Behind the hanging handle of a period drawer sits an ornamental plate. It keeps the handle off the polished wood and gives the pull its Queen Anne look. 200 a year.

Datum: the line through the handle's two posts, which stand 53 mm apart.
- The posts' shanks are 5.8 mm across. Their collars, 7.5 mm across, clamp the plate against the drawer front.
- The handle is a half ring of 19.5 mm radius and up to 5.4 mm thick. It turns about an axis 5 mm in front of the plate's face, and falls against the plate both hanging and thrown upwards.
- The flat wood available reaches 27.5 mm above the line, 29.5 below, and 43 to either side of the middle.
- Fingers touch it daily, so no sharp edges.
- It should look like old brasswork, pierced, and keep its colour indoors.
- Tooling has to be paid off within a year.

Piercings with soft, rounded edges point to casting. A press tool would cost more at 200 a year and leave flat, sharp strands. The plate is investment cast in brass, with its back ground flat so that it lies on the wood, then tumbled, darkened and lacquered.

It is about 74 x 50 mm and 1.8 mm thick. The front edges are rounded to 1 mm, the outline's outer corners to 1.1 and its inner corners to 0.5, which suits both fingers and the flow of metal.

Leaves, scrolls and piercings mirror about the middle. The fan at the top and the finial at the bottom are solid 19.5 mm above and below the posts' line, just where the handle lands. Two 6 mm holes pass the shanks with 0.1 mm of room all round, and the piercings stay outside the collars, so these clamp on solid brass.

The part in CadQuery (millimetres):

```python
"""Backplate. Cast, with every strand and leaf rounded over."""

import cadquery as cq

PULL_PITCH = 53
PLATE_T = 1.8
PLATE_EDGE_R, PLATE_TIP_R, PLATE_NOOK_R = 1, 1.1, 0.5  # over the face's edges; the outline's outer and inner corners
SHANK_HOLE = 6
PLATE_EDGE = [  # the right half as a chain of three-point arcs: fan, arch, leaf scroll, ring, finial
    (0, 23.5), (1.5, 23), (2, 22), (4, 22.5), (5.5, 21), (7.5, 20.5), (8.5, 19), (11, 18), (13, 15.5), (10, 14.5), (7, 12),
    (6.5, 9), (9, 5.5), (15, 9.5), (21, 9.5), (22, 11), (23.5, 11.5), (26.5, 15.5), (22, 14.5), (21, 13), (19.5, 13.5),
    (19.5, 19), (24.5, 22.5), (27, 23.5), (29, 21.5), (30, 20), (31.5, 19), (33.5, 16.5), (33.5, 14.5), (35, 11.5), (34.5, 8.5),
    (36.5, -2), (26, -8.5), (23.5, -10.5), (21.5, -8.5), (19, -6.5), (17, -7.5), (13.5, -13), (8.5, -16.5), (5.5, -19), (2, -20.5),
    (2, -22.5), (3, -24), (2, -26), (0, -26.5)]
PLATE_PIERCINGS = [
    [(0, 13.5), (1.5, 13.5), (3, 14.5), (3.5, 8), (7.5, 2.5), (6, 0), (4.5, -1.5), (2.5, 1), (0, 3)],
    [(0, -0.5), (1.5, -2.5), (2.5, -4.5), (1.5, -6.5), (0, -8)],
    [(0, -11.5), (2.5, -10), (4, -8), (5, -13), (0, -17)],
    [(11, 1.5), (14, -5), (8.5, -12), (8, -8), (6.5, -4), (8.5, -1), (11, 1.5)],
    [(12.5, 4.5), (16, 6.5), (19.5, 6), (19.5, 1.5), (20.5, -3), (19, -4), (17, -3.5), (15.5, 1), (12.5, 4.5)],
    [(27.5, 7), (33.5, 1), (29, -5.5), (28, -5), (28.5, -4), (31, 0), (27.5, 4.5), (27, 6), (27.5, 7)]]


def arc_chain(points, amounts):
    """The wire along a chain of three-point arcs, offset by each amount in turn; an open chain is closed by its mirror image."""
    if points[0] != points[-1]:
        points = points + [(-x, y) for x, y in points[-2::-1]]
    chain = cq.Workplane("XY").moveTo(*points[0])
    for i in range(1, len(points) - 1, 2):
        chain = chain.threePointArc(points[i], points[i + 1])
    wire = chain.close().val()
    for amount in amounts:
        wire = wire.offset2D(amount)[0]
    return wire


outward = (PLATE_NOOK_R, -PLATE_NOOK_R - PLATE_TIP_R, PLATE_TIP_R)
inward = [-amount for amount in outward]  # the plate grows as its piercings shrink

wires = [arc_chain(PLATE_EDGE, outward)]
for piercing in PLATE_PIERCINGS:
    wires.append(arc_chain(piercing, inward))
    if piercing[0] == piercing[-1]:  # clear of the middle, so one on each side
        wires.append(arc_chain([(-x, y) for x, y in piercing], inward))

plate = (
    cq.Workplane("XY")
    .newObject(wires)
    .toPending()
    .extrude(PLATE_T)
    .faces(">Z")
    .edges()
    .fillet(PLATE_EDGE_R)
)
shank_holes = cq.Workplane("XY").rarray(PULL_PITCH, 1, 2, 1).circle(SHANK_HOLE / 2).extrude(PLATE_T)

result = plate.cut(shank_holes)
```
